The housing of a stair climber's drive needs a cover for its sloping top. It also carries two electrical fittings that users reach from outside.

Measured from the drive shaft's axis, forward and up:
- The side walls are 176 mm apart.
- A removable hood comes over the shaft and slopes down forward at 30°, its inner face 48.5 mm from the axis. It ends 29 mm down the slope from the point square above the axis. Two M4 screws, 38 mm to each side of the middle, fix it to the cover 21 mm down the slope.
- In front, a 16 mm square bar has M5 threads at 0 and ±38 mm across, 24.7 mm below the axis; its front face is at 112.5 mm.
- Isolator switch: 22 mm thread, body 36 mm across below the panel.
- Six-pole socket: cut-out 53 × 16 mm, rim 58 × 21.
- Only hand loads. Sixty a year.

One sheet with one fold covers slope and front. It is 1.5 mm 5052-H32, which bends without cracking at a 2 mm inner radius. The width of 175.4 mm leaves 0.3 mm at each wall.

The slope starts 13 mm down from the point above the axis, so the hood overlaps it by 16 mm. The hood's two screws need threads that 1.5 mm sheet can't give, so 5.4 mm holes take self-clinching M4 nuts. At the front the sheet folds down by 60° into a lip 24 mm high that lies on the bar, with three 5.5 mm holes for the M5 screws.

Both fittings sit 48 mm down the slope, below the hood's edge, so the hood comes off without disturbing them. The isolator's 22.3 mm hole is 12 mm right of the middle and the socket's cut-out 38 mm left. That leaves 3 mm between the isolator's body and the socket's rim, even seen from above. All openings are laser cut before folding.

CAD program (FreeCAD, mm):

```python
"""Deck.

x runs to the right from the middle, y forward from the drive shaft's axis, z up from the floor; the axis lies at z = DRIVE_Z, 669.7.
"""

import math
import FreeCAD as App
import Part
from FreeCAD import Vector

SIDES = (-1, 1)
AHEAD = Vector(0, 1, 0)
CLEAR = {3: 3.4, 4: 4.5, 5: 5.5, 6: 6.6, 8: 9}
SKIN = 1.5
BEND_R = 2
IDLER_Z = 149
BELT_PITCH = 12.7
PULLEY_TEETH = 26
BELT_TEETH = 108
CENTRES = (BELT_TEETH - PULLEY_TEETH) / 2 * BELT_PITCH
DRIVE_Z = IDLER_Z + CENTRES
BAY = 88  # half the width between the side plates
HOOD_R = 50
HOOD_SLOPE = 30
DECK_R, LAP_AT, LAP_W = HOOD_R - SKIN, 21, 16  # down the slope, the hood laps over the deck
BAY_U = 114
LIP_Z = 636
BAR, BAR_SCREW_X = 16, 38
LIP_BAR = (BAY_U - SKIN - BAR / 2, LIP_Z + 9)
DECK_AT = 48  # isolator and winch socket, down the slope
ISOLATOR_X = 12
ISOLATOR_HOLE = 22.3
PLUG_X, PLUG_CUT = -38, (53, 16)


def bent_sheet(corners, t, width):
    """A sheet whose outer face runs clockwise through (y, z, inner radius), its width along x about the middle; a negative radius bends the other way."""
    points = [Vector(0, y, z) for y, z, _ in corners]
    normals = [Vector(0, b.z - a.z, a.y - b.y).normalize() for a, b in zip(points, points[1:])]
    inner = [p + (m + n) * (t / (1 + m.dot(n))) for p, m, n in zip(points, normals[:1] + normals, normals + normals[-1:])]
    section = Part.Face(Part.makePolygon(points + inner[::-1] + points[:1]))
    sheet = section.translated(Vector(-width / 2, 0, 0)).extrude(Vector(width, 0, 0))
    for p, q, (_, _, r) in zip(points, inner, corners):
        if r:
            for at, radius in ((p, abs(r) + t * (r > 0)), (q, abs(r) + t * (r < 0))):
                edges = [e for e in sheet.Edges if e.CenterOfMass.distanceToPoint(at) < 0.001]
                sheet = sheet.makeFillet(radius, edges)
    return sheet


def slope_z(u, r):
    """Height of the slope that leaves a circle of radius r about the drive shaft."""
    return DRIVE_Z + (r - u * math.sin(math.radians(HOOD_SLOPE))) / math.cos(math.radians(HOOD_SLOPE))


def on_slope(x, down, r):
    """The frame so far down that slope, its z outward."""
    slope = App.Placement(Vector(0, 0, DRIVE_Z), App.Rotation(Vector(1, 0, 0), -HOOD_SLOPE))
    return slope * App.Placement(Vector(x, down, r), App.Rotation())


def slope_point(down, r):
    base = on_slope(0, down, r).Base
    return base.y, base.z


def slope_hole(frame, diameter):
    """A cutter through the sheet, along the frame's z."""
    hole = Part.makeCylinder(diameter / 2, 6 * SKIN, Vector(0, 0, -3 * SKIN))
    return hole.transformed(frame.toMatrix())


HOOD_W = 2 * BAY - 0.6
DECK_SECTION = [(*slope_point(LAP_AT - LAP_W / 2, DECK_R), 0), (BAY_U, slope_z(BAY_U, DECK_R), BEND_R), (BAY_U, LIP_Z, 0)]
LAP_SCREWS = [on_slope(s * BAR_SCREW_X, LAP_AT, HOOD_R) for s in SIDES]
CLINCH_HOLE = 5.4

deck = bent_sheet(DECK_SECTION, SKIN, HOOD_W)

cuts = [
    Part.makeCylinder(CLEAR[5] / 2, 4 * SKIN, Vector(k * BAR_SCREW_X, BAY_U - 2 * SKIN, LIP_BAR[1]), AHEAD)
    for k in (-1, 0, 1)
]
cuts += [slope_hole(frame, CLINCH_HOLE) for frame in LAP_SCREWS]
cuts.append(slope_hole(on_slope(ISOLATOR_X, DECK_AT, DECK_R), ISOLATOR_HOLE))

plug = Part.makeBox(*PLUG_CUT, 4 * SKIN, Vector(-PLUG_CUT[0] / 2, -PLUG_CUT[1] / 2, -2 * SKIN))
cuts.append(plug.transformed(on_slope(PLUG_X, DECK_AT, DECK_R).toMatrix()))

result = deck.cut(cuts)
Part.show(result)
```
